Three of these spacers set the distance between a brake's magnet and its fixed plate, each on an M4 screw at radius 52 from the axis; at 20,000 brakes a year that makes 60,000. Between magnet and plate lie a 0.2 mm air gap, a 4.8 mm armature and a lined disc 4.4 mm thick and 95.6 mm across, and a shim, 0.5 mm as a rule, goes under the plate at each spacer to take up the disc's tolerance. The armature slides along the spacers in notches cut to suit them and brings up to 6 N m, which one spacer may have to take alone. The disc's other face brings as much again to the plate, which is held by the three spacers only and loads them evenly.

The length decides the air gap: 0.2 + 4.8 + 4.4 − 0.5 = 8.9 mm. All three must match, or the plate stands askew, so the ends are ground to one length after sintering. Pressing gives the plain sleeve its bore and outside without any turning.

The outside is 7.5 mm. That leaves 0.45 mm to the disc's rim, and a wall of 1.6 mm round a 4.3 mm bore for the screw.

If one post takes all the armature's torque, it carries 6,000 / 52 = 115 N. Over the armature's 4.8 mm that presses with 115 / (7.5 × 4.8) = 3.2 MPa, low enough for sintered steel to slide on steel. The screw clamps the sleeve between magnet and plate, so the load passes by friction at its ends. With a third of the plate's load, the end at the magnet carries 115 + 115 / 3 = 153 N. Tightened to 2 N m, an M4 screw clamps with about 2 / (0.2 × 0.004) = 2,500 N, which holds 300 N at a friction of 0.12.

The part in build123d (millimetres):

```python
"""Brake post."""

from build123d import *

AIR_GAP = 0.2
ARMATURE_T = 4.8
CARRIER_T = 2
LINING_T = 1.2
POST_D = 7.5
SHIM = (4.1, 8, 0.5)  # DIN 988, picked from 0.2 to 0.9 to suit the bonded disc and set the air gap within 0.05
POST_L = AIR_GAP + ARMATURE_T + CARRIER_T + 2 * LINING_T - SHIM[2]


def outline(*corners, plane=Plane.XY):
    """A closed sketch through corners; a third number rounds that corner."""
    clockwise = sum(a[0] * b[1] - a[1] * b[0] for a, b in zip(corners, corners[1:] + corners[:1])) < 0
    with BuildSketch() as sketch:
        with BuildLine():
            Polyline(*[c[:2] for c in corners[::-1 if clockwise else 1]], close=True)
        make_face()
        for corner in (c for c in corners if len(c) > 2):
            fillet(sketch.vertices().sort_by_distance((*corner[:2], 0))[0], corner[2])
    return plane * sketch.face()


def section(*corners):
    """A half section in radius and z, to revolve."""
    return outline(*corners, plane=Plane.XZ)


def ring_section(bore, outside, z0, z1, edge=0):
    a, b = bore / 2, outside / 2
    if not edge:
        return section((a, z0), (b, z0), (b, z1), (a, z1))
    return section((a + edge, z0), (b - edge, z0), (b, z0 + edge), (b, z1 - edge), (b - edge, z1), (a + edge, z1), (a, z1 - edge), (a, z0 + edge))


with BuildPart() as post:
    revolve(ring_section(4.3, POST_D, 0, POST_L), Axis.Z)

result = post.part
```
